Crews pull a 430 kg pipe clamp out of the line with a long reach rod. Between the rod and the clamp's tow clevis sits a short swinging piece, which is yours.

Take the clevis pin as the datum. The pin is 12 mm in diameter. The slot around it is 12.7 wide, and its floor lies 24 behind the pin. The clevis ends 20 ahead of the pin and is 18 wide to each side of it. The piece has to swing 105 degrees each way. The rod is joined by another 12 mm pin, which must go in at any of those angles.

The pull is 4 kN at most. Expect mud, rain and knocks. We build 40 a year.

Two pins and a pull make this a flat link with an eye at each end. I mill it from 12 mm S355, which leaves 0.7 mm in the slot, and zinc plate it.

The swing sets its length. The clevis's corner lies 27 mm from the pin, from 20 ahead and 18 aside. With the eyes 38 mm apart, the near edge of the rod's eye is 31.7 mm out, so it stays clear of the clevis at every angle. The ends are rounded to 18 mm, which passes the slot's floor with 6 mm to spare. At 105 degrees the straight side still clears the floor's edge by 0.5 mm.

Both holes are 12.5 mm, loose enough for dirty pins. At an eye, 4 kN pulls on (36 - 12.5) x 12 = 282 mm2, or 14 MPa. That is far more metal than the pull needs, but it takes the knocks. Both ends are alike, so it can't be fitted the wrong way round.

CAD program (FreeCAD, mm):

```python
"""Rod coupler."""

import FreeCAD as App
import Part
from FreeCAD import Vector

COUPLER_L = 38
COUPLER_W = 36
COUPLER_T = 12


def holes(d, points, thick):
    return [Part.makeCylinder(d / 2, thick, Vector(x, y, -thick / 2)) for x, y in points]


def link_plate(length, width, thick, hole):
    r = width / 2
    z = -thick / 2
    outline = Part.Wire([
        Part.LineSegment(Vector(0, -r, z), Vector(length, -r, z)).toShape(),
        Part.Arc(Vector(length, -r, z), Vector(length + r, 0, z), Vector(length, r, z)).toShape(),
        Part.LineSegment(Vector(length, r, z), Vector(0, r, z)).toShape(),
        Part.Arc(Vector(0, r, z), Vector(-r, 0, z), Vector(0, -r, z)).toShape(),
    ])
    link = Part.Face(outline).extrude(Vector(0, 0, thick))
    return link.cut(holes(hole, [(0, 0), (length, 0)], thick))


def make_rod_coupler():
    return link_plate(COUPLER_L, COUPLER_W, COUPLER_T, 12.5)


result = make_rod_coupler()
Part.show(result)
```
